This upright carries the roll motor of a drone's camera gimbal from an arm above. Datum: the roll axis, z up, all on the upright's front face; mm.
- Motor: 62 diameter on the front; four M3 on a 25 circle at 45°. Hollow shaft with cables through it; its own lead leaves at z 22. Both pass 8 mm grommets made for a 6 mm wall.
- Arm above: a flat pad 25 wide on the front, z 53 to 78, with M5 threads at z 58 and 69. The height must adjust by 5 either way for balance, without swinging.
- Rear cover: two M3 screws at 25 left and right.
- Stop: a 4 mm dowel at z -35 points forward and meets the turning frame.
- Load: 40 N down, 168 in front.
- Floor at z -107 when parked.
- Outdoors; 150 a year.

The grommets call for a 6 mm wall, and that turns out to be enough. The knock gives 40 N × 168 mm = 6.7 N m. The weakest section lies about 20 mm above the axis, where the windows and the hole for the motor's lead leave some 12 mm of width. That is a section modulus of 72 mm³, so the stress is 93 MPa. 6061 carries nearly three times that.

All its features lie in one flat plate, so it is milled from the motor's side, turned over and faced, then anodised. The outline is a 62 mm disc to match the motor, with a 25 mm strip rising to z 83.

A slot 5.1 mm wide runs from z 41 to 78. It fits closely on both M5 screws, so the post slides straight and can't swing: 14 mm up and 6 mm down.

A rounded lug below the disc carries the stop's dowel in a hole reamed to 3.98 mm for a press fit. Four curved windows behind the motor, between its screws and the rim, save weight.

The part in build123d (millimetres):

```python
"""Roll post. The motor sits on z = 0; X points up the post."""

import math
from build123d import *

CLEAR = {2: 2.4, 2.5: 2.9, 3: 3.4, 4: 4.5, 5: 5.5}
MOTOR_PCD = 25  # four M3, on rotor and gimbal motors alike
DRIVE_D = 62
LINK_W = 25
AXIS_Z = 107
POST_T = 6
POST_TOP = 190
POST_SLOT = (148, 185)
POST_SLOT_W, POST_WINDOWS = 5.1, (22, 12, 14)  # the slot guides the post on its two screws; radius, width and half angle of four windows under the motor
ROLL_COVER_SCREW_Y = 25
DRIVE_LEAD_R = 22
POST_BUSHES = [(0, 0), (DRIVE_LEAD_R, 0)]  # for the harness and the roll motor's lead
BUSH_D = 8
ROLL_PIN_D = 4
ROLL_PIN_HOLE = 3.98
ROLL_PIN_R = 35


def circle_of(diameter, count=4, start=45):
    """Points evenly spaced on a circle."""
    return [(diameter / 2 * math.cos(a), diameter / 2 * math.sin(a)) for a in (math.radians(start + 360 * k / count) for k in range(count))]


def about(half, start=0):
    """Four spans of angle, a quarter turn apart."""
    return [(a - half, a + half) for a in range(start, 360, 90)]


def arc_slots(radius, width, spans):
    """Round-ended slots on a circle, each between two angles."""
    with BuildSketch() as slots:
        for start, end in spans:
            SlotArc(Edge.make_circle(radius, start_angle=start, end_angle=end), width)
    return slots.sketch


def paddle(reach):
    """A disc of the motor's size with a strip that reaches along X."""
    with BuildSketch() as outline:
        Circle(DRIVE_D / 2)
        Rectangle(reach, LINK_W, align=(Align.MIN, Align.CENTER))
        fillet(outline.vertices().group_by(Axis.X)[-1], 3)
        fillet([v for v in outline.vertices() if abs(math.hypot(v.X, v.Y) - DRIVE_D / 2) < 0.01 and abs(abs(v.Y) - LINK_W / 2) < 0.01], 5)
    return outline.sketch


def post_outline():
    """The paddle, with a lug below it for the stop pin."""
    with BuildSketch() as outline:
        add(paddle(POST_TOP - AXIS_Z))
        SlotCenterPoint((-DRIVE_D / 2, 0), (-ROLL_PIN_R, 0), 3 * ROLL_PIN_D)
        fillet([v for v in outline.vertices() if -DRIVE_D / 2 < v.X < 0 and abs(abs(v.Y) - 1.5 * ROLL_PIN_D) < 0.01], 5)
    return outline.sketch


with BuildPart() as post:
    extrude(post_outline(), -POST_T)
    with BuildSketch():
        with Locations((sum(POST_SLOT) / 2 - AXIS_Z, 0)):
            SlotOverall(POST_SLOT[1] - POST_SLOT[0], POST_SLOT_W)
        with Locations(POST_BUSHES):
            Circle(BUSH_D / 2)
        with Locations(circle_of(MOTOR_PCD)):
            Circle(CLEAR[3] / 2)
        with GridLocations(1, 2 * ROLL_COVER_SCREW_Y, 1, 2):
            Circle(1.5)
        add(arc_slots(*POST_WINDOWS[:2], about(POST_WINDOWS[2], 45)))
        with Locations((-ROLL_PIN_R, 0)):
            Circle(ROLL_PIN_HOLE / 2)
    extrude(amount=-POST_T, mode=Mode.SUBTRACT)

result = post.part
```
